- One bar of the cage round a ball-shaped hopping robot. It joins the end caps of two legs and takes knocks between the feet.
- Datum: the robot's centre. The two leg axes are 63.43° apart and lie in the rib's plane.
- Each cap has a fork 2.2 mm high, its floor 146.6 mm out along the leg. It opens 21 mm from the axis and its root is 15.2 mm from it; the lobe is 6.2 mm wide. An M2 screw passes 18 mm from the axis and clamps the fork.
- Caps may be up to 0.4 mm out of place along the span.
- To clear the floor, it may reach 156 mm from the centre at mid-span.
- Valves and their leads lie inside; keep beyond 120 mm.
- Hard landing: 1.8 kN inward at mid-span, estimated.
- Must go in sideways between fitted caps. 60 a year.

Between its screws the rib spans 125 mm, so 1.8 kN at the middle bends it with 56 N m. It is a bow 6 mm wide and 9 deep at the crest, where the section modulus is about 60 mm³ and the stress 940 MPa. That calls for 42CrMo4 at 38 HRC, which yields near 1,050.

The bow is laser cut from plate. Pockets 2.2 mm deep are milled in both sides, leaving a 1.6 mm web and 1.3 mm flanges, with two slanted webs across. Then it is hardened and tempered, tumbled and nickel plated.

The tongues are milled to 2.15 mm for the 2.2 mm forks. Their 2.7 mm holes round M2 screws, and shoulders 0.3 mm off the caps, let each end shift before it is clamped, which takes up the span's error. In a blow the shoulders touch before the screws are sheared. Broken edges lead the tongues in sideways.

CAD program (build123d, mm):

```python
"""Rib."""

import math
from build123d import *

LEG_ANGLE = math.degrees(math.atan(2))  # between neighbouring legs
EDGE_BREAK = 0.3
CAP_Z = 144
EDGE_SLOPE = LEG_ANGLE / 2
CAP_RIM_H = 5.6
LOBE_X = 21
FORK_FLOOR = 2.6
FORK_W = 2.2
RIB_SCREW_X = 18
RIB_W = 6
RIB_INNER_R, RIB_CREST_R = 145.5, 154.5
SHOULDER_PLAY, TONGUE_PLAY, TONGUE_HOLE = 0.3, 0.05, 2.7
RIB_END_X = LOBE_X + SHOULDER_PLAY
TONGUE_X, TONGUE_T, TONGUE_NOSE_R = 15.6, FORK_W - TONGUE_PLAY, 1
TONGUE_TOP_Z = CAP_Z + FORK_FLOOR + TONGUE_T
RIB_FLANGE, RIB_POCKET_DEPTH = 1.3, 2.2
RIB_POCKET_END, RIB_POCKET_R, RIB_FLOOR_R = 58.2, 1.6, 1
WEB_AT, WEB_T, WEB_SLANT = (26.5, 147.5), 2, 42


def polar(radius, angle):
    return radius * math.cos(math.radians(angle)), radius * math.sin(math.radians(angle))


RIB_ENDS = [Rot(0, 0, EDGE_SLOPE) * Rot(-90, 0, 0), Rot(0, 0, -EDGE_SLOPE) * Rot(-90, 0, 180)]  # the two legs' frames


def rib_point(x, z, end=1):
    """A place in the rib's plane, given from the leg at one of its ends: x off the axis, z along it."""
    spot = (RIB_ENDS[end] * Pos(x, 0, z)).position
    return spot.X, spot.Y


RIB_CORNER = rib_point(RIB_END_X, CAP_Z + CAP_RIM_H)
RIB_OUTER_R = (RIB_CORNER[0] ** 2 + (RIB_CREST_R - RIB_CORNER[1]) ** 2) / (2 * (RIB_CREST_R - RIB_CORNER[1]))


def rib_outline(stock=0):
    """A bow that is deepest at its crest, with a tongue at each end; stock lies on the tongues' faces and on the shoulders."""
    shoulder = RIB_END_X - stock
    heel = math.sqrt(RIB_INNER_R ** 2 - shoulder ** 2)
    low, high = TONGUE_TOP_Z - TONGUE_T - stock, TONGUE_TOP_Z + stock
    corners = [(shoulder, CAP_Z + CAP_RIM_H + stock / 4), (shoulder, high), (TONGUE_X, high), (TONGUE_X, low), (shoulder, low), (shoulder, heel)]
    left, right = ([rib_point(x, z, end) for x, z in corners] for end in (0, 1))
    with BuildSketch() as outline:
        with BuildLine():
            ThreePointArc(left[0], (0, RIB_CREST_R), right[0])
            ThreePointArc(left[-1], (0, RIB_INNER_R), right[-1])
            Polyline(*left)
            Polyline(*right)
        make_face()
        fillet([outline.vertices().sort_by_distance((*nose, 0))[0] for nose in left[2:4] + right[2:4]], TONGUE_NOSE_R + stock)
    return outline.sketch


def rib_pockets():
    """Three pockets between the flanges, parted by two slanted webs."""
    with BuildSketch() as pockets:
        with Locations((0, RIB_CREST_R - RIB_OUTER_R)):
            Circle(RIB_OUTER_R - RIB_FLANGE)
        Circle(RIB_INNER_R + RIB_FLANGE, mode=Mode.SUBTRACT)
        spread = math.degrees(math.asin(RIB_POCKET_END / RIB_INNER_R)) - 0.5
        Polygon((0, 0), polar(2 * RIB_CREST_R, 90 - spread), polar(2 * RIB_CREST_R, 90 + spread), align=None, mode=Mode.INTERSECT)
        for side in (-1, 1):
            with Locations((side * WEB_AT[0], WEB_AT[1])):
                Rectangle(4 * RIB_W, WEB_T, rotation=side * WEB_SLANT, mode=Mode.SUBTRACT)
        fillet(pockets.vertices(), RIB_POCKET_R)
    return pockets.sketch


with BuildPart() as rib:
    extrude(rib_outline(), amount=RIB_W / 2, both=True)
    sides = rib.edges().group_by(Axis.Z)
    chamfer(sides[0] + sides[-1], EDGE_BREAK)  # also leads the tongues sideways into their forks
    with BuildPart(mode=Mode.PRIVATE) as pockets:
        with BuildSketch(Plane.XY.offset(RIB_W / 2 - RIB_POCKET_DEPTH)):
            add(rib_pockets())
        extrude(amount=RIB_W)
        fillet(pockets.edges().group_by(Axis.Z)[0], RIB_FLOOR_R)
        mirror(about=Plane.XY)
    add(pockets.part, mode=Mode.SUBTRACT)
    with Locations(*RIB_ENDS), Locations((RIB_SCREW_X, 0, TONGUE_TOP_Z)):
        Hole(TONGUE_HOLE / 2, 2 * TONGUE_T)

result = rib.part
```
